A robot arm stands on a small steel bridge over the end of a conveyor. We need the plate that closes each side of the bridge and takes its load down. Positions are from the plate's lower front corner, back and up.

- Bridge top: a 4 mm sheet with 8 mm outside bends, welded to the plate along its edge. It rises to 30 mm at the front, slopes to 120 back and 160 up, runs level to 335 back, then drops to 100 up.
- Foot: a flat bar, 8 mm thick, on the conveyor at height 0, from 20 to 270 back.
- Load: 600 N down on each side.
- A cabinet begins 281 back, its top 5 mm below height 0; the closed lift must not touch it.

100 a year, welded and painted.

Most of the outline follows the bent top, so the corners there get the same 8 mm radius and the weld runs along one continuous edge.

What's left to choose is the back. The bridge overhangs its foot by 65 mm, and the cabinet lies under that overhang. The rear edge goes straight down past the end of the top sheet to 40 mm, which stiffens the overhang, and then slants in to 275 mm at the bottom. That keeps the plate some 9 mm above the cabinet's front edge, and more further back.

Strength asks for little: 600 N over 250 mm of 3 mm plate is 0.8 MPa in shear. The 3 mm suits welding to the 4 and 8 mm neighbours.

It is flat S235, laser-cut, with rims broken by 0.3 mm because the side is open to hands.

The part in CadQuery (millimetres):

```python
"""Bridge cheek. y runs back and z up; the plate's lower front corner, from which the brief measures, lies at y = 145, z = 590."""

import cadquery as cq

RIM = 0.3  # broken edge of a large sheet piece
BASE_FAR = 420
GUIDE_TOP_Z = 590
BRIDGE_T = 4
BRIDGE_CHEEK_T = 3
BRIDGE_Z = 750
BRIDGE_FRONT = [(145, GUIDE_TOP_Z), (145, 620), (265, BRIDGE_Z)]
BRIDGE_REAR = 480
BRIDGE_HEEL_Z = 630

cheek = (
    cq.Workplane("YZ")
    .polyline([*BRIDGE_FRONT, (BRIDGE_REAR, BRIDGE_Z), (BRIDGE_REAR, BRIDGE_HEEL_Z), (BASE_FAR, GUIDE_TOP_Z)])
    .close()
    .extrude(BRIDGE_CHEEK_T / 2, both=True)
    .edges("|X and (not <Z)")
    .fillet(2 * BRIDGE_T)
    .faces("|X")
    .edges()
    .chamfer(RIM)
)

result = cheek
```
